- Front of a small camera drone: carries two headlights, an obstacle sensor and the tilting camera. 100,000 a year.
- Datum: middle of the camera's tilt axis; x sideways, y aft, z up, in mm.
- Headlights: rims 14.0 across, 2.2 deep, bodies 10.6 long; axes x ±21.4, z 23.3; faces near y -13.
- Sensor: 4.8 round window, x 0, z 23.6, looking ahead from about y -3.
- Camera cheeks: backs at y 8.4, x ±18.3 to ±27.6; 1.7 mm screws from ahead at x ±24.6, z 3.4.
- Lower shell: floor at z 15.1; screw bosses at x ±15, y 13.7.
- Upper shell: boss faces at z 16.4, x ±25, y 13.7, screwed from below; a 2.4 peg hangs to z 26.7 at x 0, y 8.3.
- Camera plug, 5.2 x 2.2, rises at x -20.7, y 5.7.
- Shock from the camera unit: 12 N.

The cowl joins five neighbours, so I make it one ABS injection moulding with 1.2 mm walls, drawn fore and aft. The headlight bores and sensor hole lie along that draw. The vertical holes in floor, tabs and tongue all lie parallel, so one side core makes them.

The pods are squarer than the headlights. A round hollow behind the seats would leave corners up to 3 mm thick near y -5.5, and these would sink. So the hollow follows the outside at 1.2 mm, forward to y -9.4. The roots of the tabs run on with it, since ends that stood up in it would hold the core. Over these roots the floor is 1.7 to 2.5 mm thick, and a slight sink may show there on the underside.

- Each headlight seats in a 14.2 mm bore, 2.3 mm deep. The sensor looks through a 5.0 mm hole in the brow between the pods.
- Two hangers close the cheeks from behind. Each has a 3.8 mm boss with a 1.35 mm pilot for a thread-forming screw, and a gusset up to the floor. The 12 N shock is 6 N a cheek when both share it. Sideways, one cheek may take it all, 8.4 mm ahead of its hanger, and prise its screw about the cheek's outer edge, 3.0 mm away: 12 x 8.4 / 3.0 = 34 N. About 4 mm of thread in ABS, at 20 MPa in shear, holds some π x 1.5 x 4 x 20 = 377 N.
- Four tabs, 1.3 mm thick, lie on the lower shell's floor. Two take the cowl's own screws, so it stays on before the upper shell is fitted; the shell screws clamp the other two.
- A tongue with a 2.6 mm hole takes the peg and holds the top edge.
- A 3.2 x 5.3 mm slot passes the camera's plug.

The model, in CadQuery:

```python
"""Nose cowl. The brief's datum, the middle of the camera's tilt axis, lies at (0, -64.5, 20.5) here; the axes point the same way."""

import math
import cadquery as cq

WALL, RIB, DRAFT, SEAM = 1.2, 1.1, 1.0, 0.05
SHUT_OFF = 3.0  # the lean of window edges and seams along which the halves of a mould shut on each other
PILOT = 1.35
CLEAR = 1.9
BOSS = 3.8
NOSE = -77.4
BROW = -68.0
COWL_END = -54.8
TRAY = 34.4
SPLIT_FRONT = 37.0
COWL_LINE = [(-45, -64.2), (-24.5, -64.2), (-13, -59.2), (13, -59.2), (24.5, -64.2), (45, -64.2)]
COWL_DATUM = 50.0  # the height at which that line holds
POD_X, POD_Z, POD_BORE = 21.4, 43.8, 14.2
HULL = [
    (-77.4, 29.8, 44.1, 21.7, 51.9, 21.1, 51.9, 13.0, 44.6, 0.55, 1.0),
    (-72.0, 30.3, 44.1, 21.6, 52.6, 20.3, 52.6, 11.9, 45.8, 0.55, 0.9),
    (-68.0, 30.6, 44.1, 21.4, 53.1, 19.2, 53.1, 9.0, 48.0, 0.55, 0.3),
    (-64.0, 30.8, 44.1, 21.0, 53.5, 18.4, 53.5, 8.6, 49.4, 0.55, 0.0),
    (-59.0, 30.9, 44.0, 19.4, 53.8, 17.2, 53.8, 9.2, 50.1, 0.52, 0.0),
    (-52.0, 30.9, 43.8, 17.6, 53.9, 16.2, 53.9, 9.9, 50.3, 0.46, 0.0),
    (-38.0, 30.9, 43.8, 16.4, 53.9, 14.0, 53.9, 8.6, 50.6, 0.36, 0.0),
    (-31.0, 30.7, 43.8, 15.8, 53.7, 12.7, 53.8, 7.9, 50.8, 0.34, 0.0),
    (-23.0, 26.1, 43.8, 15.1, 53.2, 11.2, 53.4, 7.0, 51.0, 0.34, 0.0),
    (-17.0, 21.8, 44.0, 14.6, 52.6, 9.8, 52.9, 6.4, 52.9, 0.34, 0.0),
    (-11.0, 19.0, 44.0, 14.2, 51.7, 9.6, 52.0, 6.0, 52.1, 0.34, 0.0),
    (4.0, 18.8, 41.6, 14.0, 49.3, 9.6, 49.6, 6.0, 49.7, 0.34, 0.0),
    (22.0, 18.6, 37.8, 13.7, 45.7, 9.6, 46.0, 6.0, 46.1, 0.34, 0.0),
    (37.0, 17.6, 34.4, 13.1, 42.6, 9.6, 42.9, 6.0, 43.0, 0.34, 0.0),
    (46.0, 15.2, 33.4, 12.2, 40.6, 9.0, 40.9, 6.0, 41.0, 0.34, 0.0),
    (56.0, 12.6, 31.4, 10.0, 38.2, 8.0, 38.4, 6.0, 38.5, 0.34, 0.0),
]
HULL_DATUM = 30.0  # the height at which the half width holds
DECK_BLEND = 0.2  # the share of the bevel round the sunken deck that each of its edges rounds off
BROW_BEVEL = 47.4
JAW = [(-77.4, 43.5, 21.7, 21.1, 35.7, 13.0, 43.0), (-72.0, 42.2, 22.8, 20.6, 35.3, 12.3, 42.3), (-68.0, 40.8, 24.2, 19.6, 35.0, 10.0, 40.4),
       (-64.0, 39.2, 26.0, 18.6, 34.8, 9.0, 39.2), (-59.0, 38.0, 27.4, 17.6, 34.6, 8.6, 36.8), (-52.0, 37.6, 28.0, 17.0, 34.3, 8.4, 34.2)]
NOSE_EYE_Z = 44.1
EYE_D = 4.8
COWL_SCREW, TAB_TOP = (25.0, -50.8), 36.9
NOSE_SCREW = (15.0, COWL_SCREW[1])
HANGER_BOSS, TONGUE_PEG, TONGUE_PEG_D, TONGUE_LOW = 4.4, (0, -56.2), 2.4, 47.55
LENS_RIM = 2.2
TILT_AXIS = (0, -64.5, 20.5)
CHEEK_IN = 18.3
CHEEK_OUT = 27.6
CHEEK_R = 10.2
CHEEK_BACK = 8.4
CHEEK_SCREW = (24.6, 3.4)


def slope(angle):
    return math.tan(math.radians(angle))


def row_at(rows, at):
    """The row at a station, on curves that pass through the given rows and never overshoot them."""
    k = max([0] + [i for i in range(len(rows) - 1) if rows[i][0] <= at])
    step = lambda i: rows[i + 1][0] - rows[i][0]
    rate = lambda i, c: (rows[i + 1][c] - rows[i][c]) / step(i)

    def tangent(i, c):
        if i in (0, len(rows) - 1):
            return rate(min(i, len(rows) - 2), c)
        p, q, u, v = rate(i - 1, c), rate(i, c), 2 * step(i) + step(i - 1), step(i) + 2 * step(i - 1)
        return (u + v) / (u / p + v / q) if p * q > 0 else 0

    h, t = step(k), (at - rows[k][0]) / step(k)
    return [(1 + 2 * t) * (1 - t) ** 2 * rows[k][c] + t * (1 - t) ** 2 * h * tangent(k, c) + t * t * (3 - 2 * t) * rows[k + 1][c]
            + t * t * (t - 1) * h * tangent(k + 1, c) for c in range(len(rows[0]))]


def stations(first, last, count):
    return [first + (last - first) * i / (count - 1) for i in range(count)]


def curves(points, degrees):
    """A closed outline of lines (degree 1) and Bezier curves along a control polygon."""
    edges, i, ring = [], 0, [*points, points[0]]
    for n in degrees:
        edges.append(cq.Edge.makeLine(ring[i], ring[i + 1]) if n == 1 else cq.Edge.makeBezier(ring[i:i + n + 1]))
        i += n
    return cq.Wire.assembleEdges(edges)


def rounded(corners, inset=0.0, height=0.0):
    """A closed outline through corners (x, y) or (x, y, radius), moved inward by inset."""
    points = [cq.Vector(c[0], c[1], height) for c in corners]
    hand = math.copysign(1, sum(a.cross(b).z for a, b in zip(points, points[1:] + points[:1])))
    arcs = []
    for i, (p, corner) in enumerate(zip(points, corners)):
        u, v = (p - points[i - 1]).normalized(), (points[(i + 1) % len(points)] - p).normalized()
        p = p + cq.Vector(-u.y - v.y, u.x + v.x, 0) * (hand * inset / (1 + u.dot(v)))
        if len(corner) < 3 or not corner[2]:
            arcs.append([p])
            continue
        radius, half = max(corner[2] - inset * math.copysign(1, hand * u.cross(v).z), 0.2), math.acos(u.dot(v)) / 2
        arcs.append([p - u * (radius * math.tan(half)), p + (v - u).normalized() * (radius / math.cos(half) - radius), p + v * (radius * math.tan(half))])
    edges = []
    for arc, following in zip(arcs, arcs[1:] + arcs[:1]):
        if len(arc) > 1:
            edges.append(cq.Edge.makeThreePointArc(*arc))
        edges.append(cq.Edge.makeLine(arc[-1], following[0]))
    return cq.Wire.assembleEdges(edges)


def prism(corners, start, end, draft=0.0, inset=0.0, plane="XY"):
    """An outline on a plane, extruded from start to end along its normal; it narrows toward the end by the draft."""
    plane = cq.Plane.named(plane)
    place = cq.Location(plane)
    base = rounded(corners, inset, start).moved(place)
    if not draft:
        return cq.Workplane(obj=cq.Solid.extrudeLinear(cq.Face.makeFromWires(base), plane.zDir * (end - start)))
    top = rounded(corners, inset + abs(end - start) * slope(draft), end).moved(place)
    return cq.Workplane(obj=cq.Solid.makeLoft([base, top], True))


def rect(x0, x1, y0, y1, radius=0.0):
    return [(x0, y0, radius), (x1, y0, radius), (x1, y1, radius), (x0, y1, radius)]


def peg(at, diameter, start, end, draft=DRAFT, plane="XY"):
    """A round boss or hole on a plane, from start to end along its normal; it narrows toward the end by the draft."""
    plane = cq.Plane.named(plane)
    base, direction = plane.toWorldCoords((at[0], at[1], start)), plane.zDir * math.copysign(1, end - start)
    height = abs(end - start)
    if draft:
        return cq.Workplane(obj=cq.Solid.makeCone(diameter / 2, diameter / 2 - height * slope(draft), height, base, direction))
    return cq.Workplane(obj=cq.Solid.makeCylinder(diameter / 2, height, base, direction))


def both(shape):
    """The shape and its mirror image on the other side."""
    return shape.mirror("YZ", union=True)


def symmetric(half):
    """A whole outline from its +x half."""
    return [*half, *((-c[0], *c[1:]) for c in reversed(half))]


SIDE = "YZ"  # (y, z) outlines, extruded along x
FRONT = "XZ"  # (x, z) outlines; along its normal is -y


def along_y(corners, start, end, draft=0.0, inset=0.0):
    return prism(corners, -start, -end, draft, inset, FRONT)


def peg_y(at, diameter, start, end, draft=DRAFT):
    return peg(at, diameter, -start, -end, draft, FRONT)


def quarter(flank, ridge, inner, middle, full, pod):
    """Control points from the flank over the shoulder and ridge to the middle, all (x, z)."""
    rise, run, fall = ridge[1] - flank[1], flank[0] - ridge[0], (inner[1] - ridge[1]) / (ridge[0] - inner[0])
    across, down = inner[0] - middle[0], inner[1] - middle[1]
    return [flank, (flank[0] - abs(rise) * full * slope(DRAFT), flank[1] + rise * full), (ridge[0] + run * full, ridge[1] - run * full * fall), ridge,
            inner, (inner[0] - across * (DECK_BLEND + (0.55 - DECK_BLEND) * pod), inner[1]), (middle[0] + across * DECK_BLEND * (1 - pod), middle[1] + down * 0.55 * pod), middle]


def hull_half(y):
    _, half, flank, x3, z3, x4, z4, x5, z5, full, pod = row_at(HULL, y)
    width = lambda z: half - (z - HULL_DATUM) * slope(DRAFT)
    top = quarter((width(flank), flank), (x3, z3), (x4, z4), (x5, z5), full, pod)
    _, foot, x3, x4, z3, x5, z5 = row_at(JAW, y)
    return quarter((width(foot), foot), (x3, z3), (x4, z3), (x5, z5), 0.55, pod)[::-1] + top


def hull_section(y, inset):
    """The section at y, moved inward by a wall that allows for the hull's taper."""
    here, behind, ahead = ([cq.Vector(x, 0, z) for x, z in symmetric(hull_half(y + d))] for d in (0, 0.5, -0.5))
    points = []
    for i, p in enumerate(here):
        u, v = (p - here[i - 1]).normalized(), (here[(i + 1) % len(here)] - p).normalized()
        inward = cq.Vector(-u.z - v.z, 0, u.x + v.x) * (1 / (1 + u.dot(v)))
        points.append(p + cq.Vector(0, y, 0) + inward * (inset * math.hypot(1, (behind[i] - ahead[i]).dot(inward.normalized()))))
    return curves(points, [3, 1, 3, 1] * 4)


def snout(inset=0.0):
    """The nose with both pods and the gap between them. Its room starts behind the headlights' seats and runs out at the back."""
    first, last = (NOSE + LENS_RIM + 0.1 + inset, COWL_END + 1) if inset else (NOSE, COWL_END - SEAM)
    gap = prism(symmetric([(13.45, NOSE - 3, 0), (13.0, BROW, 4.5)]), 25, 60, inset=-inset)  # the room keeps a wall away from it
    hull = cq.Solid.makeLoft([hull_section(y, inset) for y in stations(first, last, 12 if inset else 9)])
    return cq.Workplane(obj=hull).cut(gap, clean=False)


HANGER_FACE = TILT_AXIS[1] + CHEEK_BACK
CABLE_SLOT, CABLE_SLOT_L = (19.1, 22.3), 5.3  # passes the camera's plug


def cowl_pins(top=SPLIT_FRONT + 1):
    """The holes in the cowl's floor, tabs and tongue that a side core makes."""
    screws = both(peg(COWL_SCREW, CLEAR, TRAY + 0.6, top, 0).union(peg(NOSE_SCREW, CLEAR, TRAY + 0.6, top, 0)))
    slot = prism(rect(-CABLE_SLOT[1], -CABLE_SLOT[0], HANGER_FACE - 0.1 - CABLE_SLOT_L, HANGER_FACE - 0.1, 0.3), TRAY - 0.3, top)
    return peg(TONGUE_PEG, TONGUE_PEG_D + 0.2, TONGUE_LOW - 0.3, top + 13, 0).union(screws).union(slot)


def behind_cowl_seam():
    seam = prism([*COWL_LINE, (45, 0), (-45, 0)], 30, 70, -SHUT_OFF, (COWL_DATUM - 30) * slope(SHUT_OFF))
    return seam.intersect(along_y(symmetric([(25.5, 42), (26, SPLIT_FRONT), (43, SPLIT_FRONT), (43, 66)]), -66, -40, -SHUT_OFF, (COWL_END + 66) * slope(SHUT_OFF) - SEAM))


end, screw = COWL_END - SEAM, (CHEEK_SCREW[0], TILT_AXIS[2] + CHEEK_SCREW[1])
low = TILT_AXIS[2] - CHEEK_R - 0.1

# A bevel along the brow
bevel = lambda rise: rounded(symmetric([(12.9 - 1.6 * rise, NOSE, 0), (12.7 - 1.6 * rise, BROW + rise, 4.5)]), height=BROW_BEVEL + rise)
cowl = (
    snout()
    .cut(cq.Workplane(obj=cq.Solid.makeLoft([bevel(-0.1), bevel(3)], True)))
    .cut(snout(WALL))
    .cut(behind_cowl_seam())
)

# Seats of the headlight lenses, window of the obstacle sensor
seat = peg_y((POD_X, POD_Z), POD_BORE, NOSE, NOSE + LENS_RIM + 0.1, 0.5).union(peg_y((POD_X, POD_Z), 12.7, NOSE, BROW - 4, 0))
cowl = cowl.cut(both(seat)).cut(peg_y((0, NOSE_EYE_Z), EYE_D + 0.2, BROW - 1, BROW + WALL + 0.01, 0))

# Hangers that close the cheeks from behind, each with a screw boss and a lip
hanger = (
    along_y([(CHEEK_IN, low, 0.5), (CHEEK_OUT, low, 2), (CHEEK_OUT, TRAY + 0.9, 0), (12.2, TRAY + 1.5, 0), (12.2, 27, 1), (CHEEK_IN, 22, 0)], HANGER_FACE, end)
    .union(peg_y(screw, BOSS, HANGER_FACE - HANGER_BOSS, HANGER_FACE + 0.5, -DRAFT))
    .union(along_y(rect(CHEEK_IN + 1.3, CHEEK_OUT - 2.8, low + 1.3, low + 1.3 + RIB), HANGER_FACE + 0.5, HANGER_FACE - 1.5, DRAFT))
)
gusset = (
    prism([(HANGER_FACE + 0.5, 28.5), (HANGER_FACE + 0.5, TRAY + 0.9), (-63, TRAY + 1.1), (-63, TRAY)], 10, 25, plane=SIDE)
    .intersect(along_y(rect(CHEEK_IN - 1.5, CHEEK_IN - 0.2, 20, 40), end, -64, 0.7))
)
cowl = (
    cowl.union(both(hanger))
    .union(both(gusset))
    .cut(both(peg_y(screw, PILOT, HANGER_FACE - HANGER_BOSS, end + 1, 0.5)))
)

# Tabs for the shell screws and the nose's own, and a tongue that a peg of the upper shell holds
room = snout(WALL / 2)
for x, y in (COWL_SCREW, NOSE_SCREW):
    tab = along_y(rect(x - 2.4, x + 2.4, TRAY + WALL - 0.02, TAB_TOP + 0.04), end - 0.01, y + 2.6, 0.5)
    root = along_y(rect(x - 2.4, x + 2.4, TRAY, TAB_TOP + 0.04), end, NOSE, -0.7).intersect(room)  # as long as the room, so that the core draws
    cowl = cowl.union(both(tab.union(root)))
tongue = (
    prism([(-67, TONGUE_LOW - 0.15), (-53.4, TONGUE_LOW + 0.1), (-53.4, 48.65), (-59.4, 48.75), (-59.4, 49.5), (-63, 49), (-67, 47.9)], -5, 5, plane=SIDE)
    .intersect(along_y(rect(-4, 4, 40, 55), -68, -53, 0.7))
)
cowl = cowl.union(tongue).cut(cowl_pins())

result = cowl
```
